Two parallel shafts in a robot's wrist, 130 mm apart, must turn at equal speed in opposite directions, at up to 2700 rpm and with peaks of 36 N m, and each carries one of these gears: 800 a year. Each shaft end is Ø15.98 and stands 25.5 mm out of its ball bearing's inner ring, with a 5 × 5 × 16 key whose middle is 13 mm from that ring and an M6 thread in the end for a screw and a 3 mm washer. The housing's floor and a lip seal are level with the ring, the cover lies 36 mm above it, the pocket round each gear is Ø140, and the gears run in grease.

Equal speed over 130 mm means two equal gears: 52 teeth of module 2.5, with a Ø135 tip that clears the pocket by 2.5 mm. The tooth force is only 36 / 0.065 = 550 N. On 20 mm of width that is under 30 MPa, so the teeth have plenty in hand.

The narrow shaft is the harder part. The key carries 36 / 0.008 = 4.5 kN, so the gear is 42CrMo4 like a shaft, and its keyway runs the full length. The bore has about 0.04 mm of play on the shaft and goes on by hand.

A Ø28 hub, 6 mm long, rests on the bearing's inner ring and lifts the teeth clear of floor and seal. The gear ends at 26 mm, 0.5 mm past the shaft, so the washer clamps it. Washer and screw head add 9 mm, which leaves 1 mm under the cover. The blank is turned and then hobbed.

The model, in FreeCAD:

```python
"""Transfer gear, drawn about Z. Its hub rests on the bearing's inner ring at Z = 84, and the cover lies toward +Z."""

import math
import FreeCAD as App
import Part
from FreeCAD import Vector

CLOSE = 0.02  # what the keyed bore has over its nominal size; the shaft end is as much under it
EDGE = 0.5  # chamfer on turned edges
AXIS = Vector(0, 0, 1)


def polar(radius, angle, level):
    return Vector(radius * math.cos(math.radians(angle)), radius * math.sin(math.radians(angle)), level)


TRANSFER = (2.5, 52, 0.08)  # module, count, backlash
module, count, backlash = TRANSFER
pitch = module * count / 2
tip = module * (count + 2) / 2
gap = 180 / count

STUB, STUB_KEY = 16, (5, 2.3)  # nominal diameter of the shaft end; DIN 6885 key: width, depth in the hub
CROSS_FACE = 72
CARTRIDGE_END, TRANSFER_BAND = CROSS_FACE + 12, (90, 110)
HUB = 28


def revolved(points):
    """(radius, level) points turned about Z."""
    corners = [Vector(r, 0, z) for r, z in points]
    return Part.Face(Part.makePolygon(corners + corners[:1])).revolve(Vector(0, 0, 0), AXIS, 360)


def half_tooth(radius):
    """Half the angle of an involute tooth at a radius, in degrees; pressure angle 20."""
    involute = lambda a: math.tan(a) - a
    pressure = math.acos(min(pitch * math.cos(math.radians(20)) / radius, 1))
    return math.degrees((math.pi * module / 2 - backlash) / (2 * pitch) + involute(math.radians(20)) - involute(pressure))


def tooth_gaps(start, end):
    """Involute gaps, with a tooth on +X."""
    flank = [(r, gap - half_tooth(r)) for r in (pitch - 1.25 * module, pitch, pitch + 1.2 * module)]
    down = [polar(r, gap - a, start) for r, a in flank]
    up = [polar(r, gap + a, start) for r, a in flank]
    wire = Part.Wire([
        Part.Arc(*down).toShape(),
        Part.LineSegment(down[2], up[2]).toShape(),
        Part.Arc(*up[::-1]).toShape(),
        Part.LineSegment(up[0], down[0]).toShape(),
    ])
    tool = Part.Face(wire).extrude(Vector(0, 0, end - start))
    return [tool.rotated(Vector(0, 0, 0), AXIS, 2 * k * gap) for k in range(count)]


bottom = CARTRIDGE_END
low, top = TRANSFER_BAND

# Outside, with the seam of the turned faces in a tooth gap
part = revolved([
    (0, bottom),
    (HUB / 2 - EDGE, bottom),
    (HUB / 2, bottom + EDGE),
    (HUB / 2, low),
    (tip - EDGE, low),
    (tip, low + EDGE),
    (tip, top - EDGE),
    (tip - EDGE, top),
    (0, top),
]).rotated(Vector(0, 0, 0), AXIS, gap)

# Bore
bore = (STUB + CLOSE) / 2
part = part.cut(revolved([
    (0, bottom),
    (bore + EDGE, bottom),
    (bore, bottom + EDGE),
    (bore, top - EDGE),
    (bore + EDGE, top),
    (0, top),
]))

part = part.cut(tooth_gaps(low, top))

# Keyway on +X
width, depth = STUB_KEY
part = part.cut(Part.makeBox(STUB / 2 + depth, width, top - bottom, Vector(0, -width / 2, bottom)))

result = part
Part.show(result)
```
